Air from a vacuum lifter's suction plate crosses the top of its 40 mm wide steel arm here, and the operator reads the vacuum on a gauge standing above. A G1/2 hose fitting with a 26 mm hexagon enters from one side and a G1/2 nipple with a 24 mm hexagon leaves on the other, both in line across the arm with 12 to 13 mm of thread; the gauge has a G1/4 stem, 11 mm long, pointing down. The joint must stay airtight at -0.85 bar and bear knocks on the gauge; plan for 150 a year.

A bought tee would hang on its threads and turn when the gauge is knocked. A steel block welded to the arm cannot. S235 flat bar of 30 x 35 mm is sawn to 54 mm, then drilled and tapped after welding.

The through bore lies 14 mm above the arm. That leaves 3.5 mm of steel under the G1/2 threads and 4.5 mm beside the bore. The fitting's hexagon reaches 15 mm from its axis, but the block is longer than the arm is wide, so the hexagon turns beyond the arm's side.

The length also keeps the threads apart. Each G1/2 hole, with its run-out, goes in 19.4 mm, which leaves 15 mm in the middle for the 13.2 mm gauge thread. A 12 mm airway joins the ends, and the gauge's drilling meets it from above.

CAD program (build123d, mm):

```python
"""Gauge block."""

from build123d import *

G14 = (13.157, 1.337, 11.8)
G12 = (20.955, 1.814, 19)
RUN_OUT = 3  # pitches of drilled hole under a blind thread
BLOCK_W = 30
BLOCK_H = 35
BLOCK_L = 54
BLOCK_BORE_Z = 14
AIRWAY = 12
BLOCK_TAP, GAUGE_TAP = 14, 13
UP, DOWN = (Align.CENTER, Align.CENTER, Align.MIN), (Align.CENTER, Align.CENTER, Align.MAX)
CUT = Mode.SUBTRACT


def sunk(diameter, depth):
    """A plain hole, down from the current locations."""
    Cylinder(diameter / 2, depth, align=DOWN, mode=CUT)


def tapped(size, depth):
    """A blind thread and its run-out, down from the current locations."""
    sunk(size[0], depth)
    sunk(size[2], depth + RUN_OUT * size[1])


with BuildPart() as block:
    Box(BLOCK_W, BLOCK_L, BLOCK_H, align=UP)
    with Locations(*[Location((0, -side * BLOCK_L / 2, BLOCK_BORE_Z), (side * 90, 0, 0)) for side in (1, -1)]):
        tapped(G12, BLOCK_TAP)
        sunk(AIRWAY, BLOCK_L)
    with Locations((0, 0, BLOCK_H)):
        sunk(G14[0], GAUGE_TAP)
        sunk(G14[2], BLOCK_H - BLOCK_BORE_Z)

result = block.part
```
